A camera on a robot's wrist needs a front cover that keeps out dust and splashes, 1,000 a year. With heights from the rim of the hood behind it, and positions from the lens axis, four posts with M3 threads, for button screws with 1.65 mm high heads, stand on a 30 × 42 mm grid and end at 58.6 mm, the lens reaches 58 mm, and its ring light, 28 mm across, looks out through a 36 mm window and a diffuser ring, each 1 mm thick. The hood's rim is a rounded outline of about 60 × 77 mm, its middle 1 mm farther from the tool than the lens axis, with foam tape that is squeezed to 1 mm, and a slot 38 mm wide in its wall on the tool's side stays open for 10 mm below the rim; a tool 75 mm in diameter stands with its axis 75 mm away, and its two 4.5 mm cables must pass between.

The cover is a thin shell with a curved outline and a recessed front, which moulding makes in one piece. PC-ABS is tough enough for knocks, and paint matches it to the arm.

- The wall is 2.4 mm. The outline tapers toward the front, so the shell leaves its mould.
- The front's inner face rests on the posts at 58.6 mm. They set its height, and the foam only seals.
- The front is sunk 2 mm inside a 1.8 mm rim. Screw heads and diffuser stay below the rim and are guarded when the wrist touches something.
- The window lies in a 36.3 mm seat, 1 mm deep, over a 32 mm opening that clears the ring light.
- A tongue 1.7 mm thick hangs from the edge and shuts the open part of the hood's slot.
- The back would stand only about 8.5 to 10 mm from the tool. A round hollow, which starts 10 mm above the edge, opens this to about 15 mm for the cables.
- The front 6 mm steps in by 0.3 mm, which makes a fine seam.

The model, in CadQuery:

```python
"""Lens cover, its front upward. The tool's axis is at x = 0, the lens axis at x = 75 and the hood's rim at z = 49."""

from math import cos, radians, sin, tan
import cadquery as cq

TAPE_GAP = 1
DRAFT = 1
END_H = 38
NECK_W = 36
LENS_X = 75
POD_X = 76
POD_SEAM = 50
POD_END = 112
POD_WALL = 2.4
POD_HALF_DEPTH = 30
POD_HALF_W = 38.5
POD_END_HALF_DEPTH = 27.5
POD_END_HALF_W = 35
POD_POSTS = (30, 42)
WINDOW_D = 36
WINDOW_T = 1
POD_FACE, POD_RIM_W, BEZEL_H, BEZEL_STEP = POD_END - 2, 1.8, 6, 0.3


def spaced(count, start=0.5):
    """Evenly spaced angles; the first lies at that part of a step."""
    return [360 * (k + start) / count for k in range(count)]


def clearance(m):
    return {2: 2.4, 3: 3.4, 4: 4.5, 5: 5.5, 6: 6.6, 10: 11}[m]


def pod_section(z, x, half_depth, half_width):
    """Rounded outward, and nearly flat toward the wrist."""
    points = []
    for angle in spaced(32, 16):
        c, s = cos(radians(angle)), sin(radians(angle))
        fullness = 3.3 - 0.7 * c
        reach = (abs(c) ** fullness + abs(s) ** fullness) ** (-1 / fullness)
        points.append(cq.Vector(x + half_depth * c * reach, half_width * s * reach, z))
    edge = cq.Edge.makeSpline(points, periodic=True, parameters=list(range(33)))
    return cq.Wire.assembleEdges([edge])


def lens_cover_row(z, inset):
    t = (z - POD_SEAM) / (POD_END - POD_SEAM)
    t = (2 * t + t * t) / 3
    return (z, POD_X + (LENS_X - POD_X) * t, POD_HALF_DEPTH + (POD_END_HALF_DEPTH - POD_HALF_DEPTH) * t - inset,
            POD_HALF_W + (POD_END_HALF_W - POD_HALF_W) * t - inset)


def pod_loft(rows):
    """A solid through the sections at the given (z, inset)."""
    return cq.Workplane(obj=cq.Solid.makeLoft([pod_section(*lens_cover_row(z, inset)) for z, inset in rows]))


def cable_relief(foot, top, grow, lean, blend=0):
    """The hollow in the lens cover's back, which gives the tool's cables room."""
    section = cq.Sketch().polygon(
        [(0, 0), (20 + grow, 0), (20 + grow + lean, top - foot), (0, top - foot), (0, 0)]
    )
    if blend:
        section = section.vertices("<Y and (not <X)").fillet(blend)
    return (
        cq.Workplane("XZ")
        .placeSketch(section)
        .revolve(360, (0, 0, 0), (0, 1, 0))
        .rotate((0, 0, 0), (0, 0, 1), 180)
        .translate((POD_X - POD_HALF_DEPTH - 14, 0, foot))
    )


def lens_cover_body(inset, start, end):
    body = pod_loft([(start + (end - start) * k / 3, inset) for k in range(4)])
    if not inset:  # the bezel steps in at a fine seam
        body = body.union(pod_loft([(end - 1, BEZEL_STEP), (POD_END, BEZEL_STEP)]))
        body = body.faces(">Z").edges().chamfer(0.5)
    return body.cut(cable_relief(POD_SEAM + 10 - inset, POD_END + 10 - inset, inset, 1.5, POD_WALL / 2 + inset))


def lens_cover_room():
    room = lens_cover_body(POD_WALL, POD_SEAM - 1, POD_FACE - POD_WALL)
    wall = max(room.faces().vals(), key=lambda face: face.Area())
    rim = [
        edge
        for face in room.faces("not(<Z or >Z)").vals()
        if not face.isSame(wall)
        for edge in face.Edges()
        if any(edge.isSame(other) for other in wall.Edges())
    ]
    room = room.newObject(rim).fillet(POD_WALL)
    return room.faces(">Z").edges().fillet(POD_WALL / 2)


def lens_cover_recess():
    """Window and screw heads lie sunk inside the bezel's rim."""
    recess = pod_loft([(POD_FACE, POD_RIM_W + 0.6), (POD_END + 1, POD_RIM_W)])
    return recess.cut(cable_relief(POD_FACE - 1, POD_END + 2, POD_RIM_W + 1.8, -0.8))


def lens_cover_tongue():
    end = END_H + TAPE_GAP
    thickness, width = 1.7, NECK_W + 2 * TAPE_GAP
    narrowing = 2 * (POD_SEAM - end) * tan(radians(DRAFT))
    return (
        cq.Workplane("XY", origin=(POD_X - POD_HALF_DEPTH + 1.5, 0, end))
        .rect(thickness - narrowing, width - narrowing)
        .workplane(offset=POD_SEAM - end)
        .rect(thickness, width)
        .loft()
    )


part = (
    lens_cover_body(0, POD_SEAM, POD_END - BEZEL_H)
    .cut(lens_cover_room())
    .cut(lens_cover_recess())
    .union(lens_cover_tongue())
)
part = (
    part.copyWorkplane(cq.Workplane("XY", origin=(LENS_X, 0, POD_FACE)))
    .pushPoints([(0, 0)])
    .cboreHole(WINDOW_D - 4, WINDOW_D + 0.3, WINDOW_T, POD_WALL)
    .rarray(*POD_POSTS, 2, 2)
    .hole(clearance(3), POD_WALL)
)

result = part
```
